Please design the housing round the power terminals of a wall-mounted converter. Spray that gets in with the cables must not reach the electronics behind.

From the wall (z 0) and the unit's centre, front toward −y, in mm:
- Sink top at z 27, ending at y −62. Board top at z 33.6, edge at y −58.5.
- Terminal row: x ±20, y −60.3 to −38.3. Its cable entries fill x ±19.8, z 35.5 to 49.2. Its top is at z 66.2 as far back as y −47, then z 48.2.
- Terminal screws at x ±5 and ±15, y −52.4, heads 7 across, turned from above with a 5.5 blade.
- A board screw at x −27, y −32, on a washer 7 across and 0.5 thick that lies on the board.
- The cover comes down last. Its notch, open to the front from y −41.8, is 55.8 wide at z 23.5 and 55 just below z 29.2, where it steps in to 52.8, then narrows 2.5° a side. Its roof's underside is z 66.7 at y −42, rising rearward. Its front wall's inner face is y −59.2 at z 33.6, leaning back 4°.

Volume: 20,000 a year.

The shape is a box open below, so it drops over the terminals after the board is fixed. Its rear wall at y −35 parts them from the electronics on top of the board; the gap under the board stays open, so spray there is to be tested. Injection moulded PC-ABS V0 suits the thin walls and resists flame beside power terminals. Walls are 2 mm with 2.5° of draft, which also follows the notch.

The roof at z 68.5 leaves 0.3 mm over the terminals. Holes of 6.6 mm pass the screwdriver and are smaller than the screw heads. A slide forms the window, 41.8 x 15 mm, which clears the cable entries by 1 mm at the sides; a raised frame surrounds it.

No screws are needed. The foot stands on the sink and board, and behind y −42 the roof steps down to z 66.6, just under the cover's roof, which traps it. Two wings reach about 3.5 mm behind the cover's front wall and lap the joint for 10 mm above the board. A low rib on the roof marks input from output.

Both rear corners are rounded to 2 mm outside over their full height. A sharp corner at x −26 would overlap the washer of the board screw beside it by 0.15 mm, and the shroud couldn't sit flat on the board. The rounded corner clears the washer by 0.5 mm and keeps the wall at 2 mm.

CAD program (CadQuery, mm):

```python
"""Shroud."""

from math import radians, tan
import cadquery as cq

SINK_L = 124  # the cover's end walls stand on it
BASE_Z, BASE_T = 23, 4  # thickness of the base
SINK_TOP = BASE_Z + BASE_T
WALL, DRAFT, GAP = 2, 4, 0.2  # wall and gaps
SKIRT_L = 130
SKIRT_Z = 23.5
LEDGE_Z = SINK_TOP + WALL
LEDGE_R = 0.5
HOOD_L = 126
WAIST_IN = 1.5
SHROUD_W, SHROUD_FRONT, SHROUD_TOP, SHROUD_R, SHROUD_DRAFT = 52.4, -63.5, 68.5, 4, 2.5
FOOT_W, KNEE_Z, BROW_FRONT = 55.4, 60, -60
NOTCH_Y, SHROUD_BACK, STEP_Z = -42, -35, 66.6
REAR_R = 2  # the rear corners clear the washer of the board screw at x -27
WINDOW, WINDOW_Z, FRAME, FRAME_UP = (41.8, 15), 42.2, (45, 18.4), 0.8
DRIVER_D = 6.6  # holes for a 1 x 5.5 screwdriver
BOARD_L = 117
BOARD_T = 1.6
SPACER_H = 5
BOARD_Z = SINK_TOP + SPACER_H
DECK = BOARD_Z + BOARD_T
PITCH, TERMINAL_Y = 10, -60.3
POLES = [(i - 1.5) * PITCH for i in range(4)]
SCREW_Y = 7.9


def lean(height, angle=DRAFT):
    return height * tan(radians(angle))


def level(z):
    return cq.Workplane("XY", origin=(0, 0, z))


def panel(x0, x1, y0, y1, radius=0):
    """A rectangle by its sides, with its front corners rounded."""
    s = cq.Sketch().push([((x0 + x1) / 2, (y0 + y1) / 2)]).rect(x1 - x0, y1 - y0).reset()
    return s.vertices("<Y").fillet(radius).reset() if radius else s


def rounded(width, height, radius):
    return cq.Sketch().rect(width, height).vertices().fillet(radius).reset()


def shroud_body(inset):
    sections = []
    for z, nose in ((SKIRT_Z, None), (KNEE_Z, None), (SHROUD_TOP - inset, BROW_FRONT - lean(inset, 14))):
        slope = lean(z - LEDGE_Z, SHROUD_DRAFT)
        x = SHROUD_W / 2 - slope - inset
        y = (nose or SHROUD_FRONT + slope) + inset
        section = panel(-x, x, y, SHROUD_BACK - slope - inset, SHROUD_R - inset)
        if REAR_R > inset:  # the room inside keeps sharp rear corners
            section = section.vertices(">Y").fillet(REAR_R - inset).reset()
        sections.append(section.moved(cq.Location(cq.Vector(0, 0, z))))
    body = cq.Workplane("XY").placeSketch(*sections).loft(ruled=True)
    # the step that lies under the cover's roof
    step = level(STEP_Z - inset).placeSketch(panel(-FOOT_W, FOOT_W, NOTCH_Y - inset, 0)).extrude(5, taper=-1)
    return body.cut(step)


def shroud_face():
    return cq.Plane(
        origin=(0, SHROUD_FRONT + lean(WINDOW_Z - LEDGE_Z, SHROUD_DRAFT), WINDOW_Z),
        xDir=(1, 0, 0),
        normal=(0, -1, lean(1, SHROUD_DRAFT)),
    )


def shroud_window():
    return (
        cq.Workplane("XZ", origin=(0, SHROUD_FRONT + 5, WINDOW_Z))
        .placeSketch(rounded(*WINDOW, 1))
        .extrude(40)
    )


def shroud_relief():
    """Room for the sink and the board, on which the shroud stands."""
    end, edge = -SINK_L / 2 - 2 * GAP, -BOARD_L / 2 - 0.7
    return (
        cq.Workplane("YZ")
        .polyline([(end - 0.1, SKIRT_Z), (0, SKIRT_Z), (0, DECK), (edge, DECK), (edge - 0.2, SINK_TOP), (end, SINK_TOP)])
        .close()
        .extrude(FOOT_W, both=True)
    )


def shroud_outside():
    skirt = (
        level(SKIRT_Z)
        .placeSketch(panel(-FOOT_W / 2, FOOT_W / 2, -SKIRT_L / 2, -56, 2.5))
        .extrude(LEDGE_Z - SKIRT_Z, taper=DRAFT)
        .faces(">Z")
        .edges()
        .fillet(LEDGE_R)
    )
    # wings behind the cover's front wall
    y = WAIST_IN + WALL + GAP - HOOD_L / 2 + lean(DECK - LEDGE_Z)
    wings = level(DECK).placeSketch(panel(-FOOT_W / 2 - 2, FOOT_W / 2 + 2, y, y + 2.5)).extrude(10, taper=DRAFT)
    frame = (
        cq.Workplane(shroud_face())
        .workplane(offset=-0.2)
        .placeSketch(rounded(*FRAME, 2.5))
        .extrude(FRAME_UP + 0.2, taper=15)
    )
    # a rib parts input from output
    rib = level(SHROUD_TOP).placeSketch(panel(-0.7, 0.7, BROW_FRONT + 1, NOTCH_Y - 1)).extrude(0.4, taper=20)
    return skirt.union(shroud_body(0)).union(wings).union(frame).union(rib)


def make_shroud():
    holes = (
        level(SHROUD_TOP)
        .pushPoints([(x, TERMINAL_Y + SCREW_Y) for x in POLES])
        .circle(DRIVER_D / 2)
        .extrude(-WALL)
    )
    return (
        shroud_outside()
        .cut(shroud_body(WALL))
        .cut(shroud_relief())
        .cut(shroud_window())
        .cut(holes)
    )


result = make_shroud()
```
